- Closes the rear end of a braided air muscle, lets the air in and anchors the pull. 200 a year.
- Datum: the shoulder where the muscle begins.
- Muscle side: a silicone bladder of 4 mm bore and 0.4 mm wall, under a braid about 0.55 mm thick. A crimped ferrule, 10 mm long, starts 0.3 mm from the shoulder; its lip closes to 5 mm.
- The bladder must only seal; the braid carries the pull.
- Holder side: a hexagonal pocket, 9.4 mm across flats and 4 mm deep, then a web 2.4 mm thick with an 8.7 mm hole.
- A push-in fitting with an M5 stud 4 mm long screws in from behind, on a bonded seal of 5.7 x 10 x 1 mm. It must clamp on the plug, not on the web.
- Air at 3 bar; proof pull 100 N.

The pocket keeps the plug from turning, so I start from 9 mm hexagon bar in aluminium 6061-T6 and turn both ends. The fitting then needs only one spanner.

From the shoulder come a 4.2 mm groove and a 5.2 mm ridge. The ferrule's 5 mm lip presses the braid into the groove and can't pass the ridge. Two 4.5 mm barbs beyond it stretch the 4 mm bladder and only seal.

On the holder's side an 8.4 mm spigot passes through the web. It is 2.8 mm long, 0.4 mm more than the web's thickness. So the seal is clamped on the plug's own face.

The M5 port is threaded 4.8 mm deep, and a 2.4 mm air way runs on through the barbs. The thinnest metal in the path of the pull is about 0.6 mm, between the port drill's corner and the groove. There 100 N on 7.4 mm² gives 14 MPa, which is little for this alloy.

The model, in CadQuery:

```python
"""Rear plug. Its hexagon lies in the holder's pocket, so that the fitting can be tightened with one spanner."""

import math
import cadquery as cq

ANCHOR_D = 4.2
ANCHOR_L = 2
RIDGE_D = 5.2
RIDGE_END = 3.4
BARB_D, BARB_ROOT, BARB_NOSE, BARB_L, BARB_LAND, BARB_GAP, BARBS_AT = 4.5, 4.1, 3.5, 9, 0.3, 0.8, (4.8, 7)
RIDGE_H = (RIDGE_D - ANCHOR_D) / 2
PLUG_AF, PLUG_D, PLUG_L, PLUG_BEVEL, SPIGOT_D, SPIGOT_EDGE, AIR_BORE = 9, 10.6, 4, 0.9, 8.4, 0.15, 2.4  # rear plug
PORT_D = 5
PORT_DEPTH = 4.8
PORT_DRILL = 4.2
PORT_DRILL_DEPTH = 6.1
PRINT_PLAY = 0.2
HOLDER_WEB = 2.4
PORT_FACE = PLUG_L + HOLDER_WEB + 2 * PRINT_PLAY  # the fitting clamps its seal on the plug, never on the web
DRILL_POINT = 1 / math.tan(math.radians(59))


def barb_profile():
    """(radius, z) from the shoulder at z = 0 to the tip: groove, ridge and barbs. Each barb drops steeply toward the shoulder."""
    points = [(ANCHOR_D / 2, 0), (ANCHOR_D / 2, ANCHOR_L), (RIDGE_D / 2, ANCHOR_L + RIDGE_H), (RIDGE_D / 2, RIDGE_END)]
    for z in BARBS_AT:
        points += [(BARB_ROOT / 2, z - BARB_GAP), (BARB_ROOT / 2, z), (BARB_D / 2, z), (BARB_D / 2, z + BARB_LAND)]
    return points + [(BARB_NOSE / 2, BARB_L)]


floor = PORT_DRILL_DEPTH - PORT_FACE
profile = [
    (PORT_D / 2, -PORT_FACE), (SPIGOT_D / 2 - SPIGOT_EDGE, -PORT_FACE), (SPIGOT_D / 2, SPIGOT_EDGE - PORT_FACE), (SPIGOT_D / 2, -PLUG_L),
    (PLUG_D / 2 - PLUG_BEVEL, -PLUG_L), (PLUG_D / 2, PLUG_BEVEL - PLUG_L), (PLUG_D / 2, 0), *barb_profile(), (AIR_BORE / 2, BARB_L),
    (AIR_BORE / 2, floor + (PORT_DRILL - AIR_BORE) / 2 * DRILL_POINT), (PORT_DRILL / 2, floor),
    (PORT_DRILL / 2, PORT_DEPTH - PORT_FACE), (PORT_D / 2, PORT_DEPTH - PORT_FACE),
]
hexagon = (
    cq.Workplane("XY")
    .polygon(6, PLUG_AF, circumscribed=True)
    .extrude(BARB_L, both=True)
    .rotate((0, 0, 0), (0, 0, 1), 30)
)
plug = cq.Workplane("XZ").polyline(profile).close().revolve(360, (0, 0, 0), (0, 1, 0)).intersect(hexagon)

result = plug
```
